This piece holds a guide-wire antenna close to the floor, ahead of a driven wheel, and turns with the wheel's fork. The fork's top plate is a disc 450 mm in diameter about the steering axis, with its underside 578.6 mm above the floor. The wheel is 406.4 mm in diameter and 220 mm wide, and its axle crosses the steering axis 203.2 mm up.

The antenna weighs 0.5 kg and measures 200 × 50 × 40 mm. It is held through a 6 mm base by two M6 × 16 screws, 28 mm apart. Its centre must be 75 mm above the floor on the wheel's centreline, and its back no more than 235 mm ahead of the steering axis. Allow for a knock of 100 N. Four a vehicle makes eight a year.

The arm has to pass between the tyre, which reaches 203 mm ahead of the axis, and the antenna's limit at 235 mm. A flat bar 12.7 mm thick fits there. Its back face stands at 212 mm, 8.8 mm off the tyre, and its front face at 224.7 mm, at the disc's rim, where it is welded.

I saw it from 50.8 × 12.7 mm S355 flat, 523.6 mm long. A 100 N knock at the antenna acts about 504 mm below the weld: 50 N m over 1,366 mm³ is 37 MPa, and the end moves about 2.3 mm and springs back.

Two M6 threads go right through the bar, 14 mm either side of its middle and 20 mm above its lower end. The screws have 10 mm left after the antenna's base, so the bar gives them full engagement without nuts beside the tyre. The lower end stays 55 mm off the floor.

CAD program (FreeCAD, mm):

```python
"""Antenna arm, upright as fitted, with -y pointing ahead.

The origin is the middle of its lower end, 55 above the floor and 218.35 ahead of the steering axis.
"""

import FreeCAD as App
import Part
from FreeCAD import Vector

Y = Vector(0, 1, 0)
BOTH = (-1, 1)
INCH = 25.4
T13 = 12.7
T25 = 25.4
FACING = 0.5
DECK_Z = 663
RING_H = 50
RING_STEP = 10
RING_Z = DECK_Z + FACING - RING_STEP - RING_H
FORK_T = T25 - FACING
FORK_Z = RING_Z - FORK_T
ANTENNA_Z = 75
ANTENNA_SCREW = 14

w, h, length = 2 * INCH, T13, FORK_Z - ANTENNA_Z + 20

arm = Part.makeBox(w, h, length, Vector(-w / 2, -h / 2, 0))
for s in BOTH:
    place = Vector(s * ANTENNA_SCREW, -T13 / 2, length - FORK_Z + ANTENNA_Z)
    arm = arm.cut(Part.makeCylinder(6 / 2, T13, place, Y))

result = arm
Part.show(result)
```
